Where a robot's harness arrives at the elbow after a free arch, it needs a firm hold beside the gear case. The bracket for that clamp is yours.

It stands on two machined pads in one upright plane, with a gap of 70 between them. Four M6 threads form a rectangle, 32 along the forearm by 104 high; its centre is the datum. The lower pad reaches from 35 to 69 below it, the upper from 35 to 96 above.

The clamp's middle belongs 107 behind the datum and 16 below it, with its foot about 25 out from the pads and the sleeve's middle 46. The sleeve runs upright there, and the clamp's two M6 screws are 75 apart, front to back. On the way, the case's motor plate sticks out 8 beyond the pads' plane.

Allow for a 100 N pull in any direction as the elbow swings. Volume is 600 a year.

Two pads suggest two legs, joined by one plate behind them. I cut it from 5 mm S355 sheet, bend it and paint it.

Each leg is 27 wide and takes two of the M6 screws, with washers over the 7 mm holes. Two opposite 60° bends then lift the plate's underside 19.6 off the pads' plane. It passes the motor plate with more than 11 mm to spare, and the clamp sits 24.6 out.

The clamp is 91 behind the nearer screws, and the sleeve's middle is 44 out from the middle of the legs' thickness. A pull that slants outward and forward thus has a lever of √(91² + 44²) ≈ 101. The clamp sits nearer the lower leg, which takes about 65% of the load and measures 20 × 5 beside its hole: 0.65 × 100 × 101 / (20 × 5² / 6) ≈ 79 MPa, low enough for a load that comes back in every cycle.

Five millimetres is a short thread for M6, so the clamp's screws get pressed-in clinch nuts, in 8.7 mm holes. The plate's rear end is turned outward with an inside radius of 7.5.

CAD program (OpenSCAD, mm):

```openscad
// Elbow bracket. The origin lies in the pads' plane at the legs' front ends, 28 ahead of the brief's datum.
// x runs backward, y down and z out from the pads.

$fn = 96;
eps = 1;

SLEEVE_D = 43;
CLAMP_EAR = 16;
SLEEVE_EARS = SLEEVE_D / 2 + CLAMP_EAR;
LEG_SPOTS = [for (x = [148, 180], z = [-52, 52]) [x, z]];
SHEET_CORNER = 4;
CLINCH_HOLE = 8.7;
ELBOW_CLAMP = [59, 16];

t = 5;
legs = [56, 14, 111, 11];
slant = 60;
bend_r = 5;
lip_r = 7.5;
sides = [-66, 80];

// Bend centres in the side view (x, z)
bend_1 = [legs[0], bend_r + t];
bend_2 = bend_1 + (2 * bend_r + t) * [sin(slant), -cos(slant)] + legs[1] * [cos(slant), sin(slant)];
plate = bend_2 + [0, bend_r];  // start of the raised leg's underside
bend_3 = plate + [legs[2], lip_r + t];
back = bend_3[0] + lip_r + t;
top = bend_3[1] + legs[3];

function arc(centre, r, from, to) =
    let (n = ceil(abs(to - from) * $fn / 360))
    [for (i = [0:n]) let (a = from + (to - from) * i / n) centre + r * [cos(a), sin(a)]];

module side_view() {
    polygon(concat(
        [[0, 0]],
        arc(bend_1, bend_r + t, -90, slant - 90),
        arc(bend_2, bend_r, slant + 90, 90),
        arc(bend_3, lip_r + t, -90, 0),
        [[back, top], [back - t, top]],
        arc(bend_3, lip_r, 0, -90),
        arc(bend_2, bend_r + t, 90, slant + 90),
        arc(bend_1, bend_r, slant - 90, -90),
        [[0, t]]
    ));
}

module rect(u0, u1, v0, v1, radius) {
    offset(r = radius) offset(delta = -radius)
        translate([u0, v0]) square([u1 - u0, v1 - v0]);
}

// The waste outside a rounded corner at the origin
module corner(r) {
    difference() {
        translate([-eps, -eps]) square(r + eps);
        translate([r, r]) circle(r);
    }
}

module hole(d) {
    translate([0, 0, -eps]) cylinder(d = d, h = t + 2 * eps);
}

module elbow_bracket() {
    difference() {
        translate([0, sides[1], 0]) rotate([90, 0, 0])
            linear_extrude(sides[1] - sides[0]) side_view();

        // Sheet corners: the front leg's and the lip's
        translate([0, sides[0], -eps])
            linear_extrude(t + 2 * eps) corner(SHEET_CORNER);
        translate([back - t - eps, 0, 0]) rotate([90, 0, 90])
            linear_extrude(t + 2 * eps) {
                translate([sides[0], top]) mirror([0, 1]) corner(SHEET_CORNER);
                translate([sides[1], top]) rotate(180) corner(SHEET_CORNER);
            }

        for (spot = LEG_SPOTS)
            translate([192 - spot[0], -spot[1], 0]) hole(7);

        translate([plate[0], 0, plate[1]]) {
            for (s = [1, -1])
                translate([ELBOW_CLAMP[0] + s * SLEEVE_EARS, ELBOW_CLAMP[1], 0]) hole(CLINCH_HOLE);

            // Windows
            translate([0, 0, -40]) linear_extrude(40 + t + eps) {
                rect(-100, 10, -39, 39, 10);
                rect(-100, 6, 66, 100, 3);
            }
        }
    }
}

elbow_bracket();
```
